We need the tail fins for a toy jet that hovers on four rotors: two on each aircraft, 400,000 a year. They give it its fighter look and get knocked whenever it tumbles.

Each fin is glued into a seat in the airframe, which is polypropylene bead foam. Measured from the seat's front end, along the aircraft:
- recess 43.8 mm long, 7.6 mm wide at its floor
- two deeper pockets in that floor, 3.5 mm wide and 2.9 mm deep, from 3.1 to 8.3 mm and from 28.6 to 37.8 mm

The seats lean outward by 10 degrees, left and right as mirror images. The packing tray leaves 48 mm above the floor of the recess.

Take the toy's full 55 g, 0.54 N, sideways on the tip. One fin may weigh half a gram, because weight at the tail costs flight time.

Half a gram settles the material. The fin fills about 4.6 cm³, which is 0.23 g in bead foam at 50 g/l and 5 g in solid ABS. Foam like the airframe's also takes the same glue and gives in a tumble. It is moulded lying flat.

The blade is 37.6 mm high and 4.4 mm thick, and tapers from 38 mm at the root to 12 mm at the top. The tip load bends it by 0.54 N x 35 mm = 19 N mm above the plinth, about 0.16 MPa.

A plinth of 43.6 x 7.4 mm fills the recess with 0.1 mm a side, and two tabs 3.4 mm thick and 2.8 mm deep enter the pockets. They locate the fin while the glue sets. The bending, 0.54 N x 37.6 mm = 20 N mm at the floor, goes through the plinth's underside, which must be glued all over: about 0.05 MPa there. The tabs alone would see 0.75 MPa, about what this foam tears at.

The section is symmetrical, with panel grooves 0.5 mm deep on both faces, so one moulding fits either seat. Edges are rounded by 0.9 mm and the top corners by 2.5 mm.

CAD program (CadQuery, mm):

```python
"""Fin. Stands on the floor of its recess, z = 0; y runs aft, and the seat's front end is at y = 24.3. One fin fits either side."""

import cadquery as cq

SIDES = (1, -1)  # left, right
UP = (True, True, False)
LINE_W, LINE_DEEP = 0.8, 0.5  # panel lines
FIN = [(27, 0), (39.5, 37.6), (51.5, 37.6), (65, 0)]  # y, height
FIN_T, FIN_EDGE, FIN_CORNER = 4.4, 0.9, 2.5
FIN_LINES = [[(31.4, 4), (41.6, 33.6), (50.2, 33.6), (61, 4)], [(44.6, 33.6), (48.8, 11), (58.4, 11)]]
PLINTH_Y, PLINTH_W, PLINTH_H = (24.4, 68), 7.4, 2.8
TABS_Y, TAB_T, TAB_H = [(27.5, 32.5), (53, 62)], 3.4, 2.8


def beside(points, gap):
    """The broken line that runs gap to the left of this one."""
    pts, out = [cq.Vector(*p) for p in points], []
    for k, p in enumerate(pts):
        a = (p - pts[k - 1] if k else pts[1] - p).normalized()
        b = (pts[k + 1] - p).normalized() if k < len(pts) - 1 else a
        q = p + cq.Vector(-a.y - b.y, a.x + b.x) * (gap / (1 + a.dot(b)))
        out.append((q.x, q.y))
    return out


def stripe(points, width):
    """The outline of a band along a broken line."""
    return beside(points, -width / 2) + beside(points, width / 2)[::-1]


blade = cq.Workplane("YZ").polyline(FIN).close().extrude(FIN_T / 2, both=True)
blade = blade.edges("|X").edges(">Z").fillet(FIN_CORNER)
blade = blade.faces("<X or >X").edges("not <Z").fillet(FIN_EDGE)
for side in SIDES:
    for line in FIN_LINES:
        groove = (
            cq.Workplane("YZ", origin=(side * FIN_T / 2, 0, 0))
            .polyline(stripe(line, LINE_W))
            .close()
            .extrude(LINE_DEEP, both=True)
        )
        blade = blade.cut(groove)

plinth = (
    cq.Workplane("XY", origin=(0, sum(PLINTH_Y) / 2, 0))
    .box(PLINTH_W, PLINTH_Y[1] - PLINTH_Y[0], PLINTH_H, centered=UP)
    .edges("|Z")
    .fillet(2)
    .faces(">Z")
    .edges()
    .fillet(FIN_EDGE)
)
part = blade.union(plinth)

for y0, y1 in TABS_Y:
    tab = cq.Workplane("XY", origin=(0, (y0 + y1) / 2, -TAB_H)).box(TAB_T, y1 - y0, TAB_H, centered=UP)
    part = part.union(tab)

result = part
```
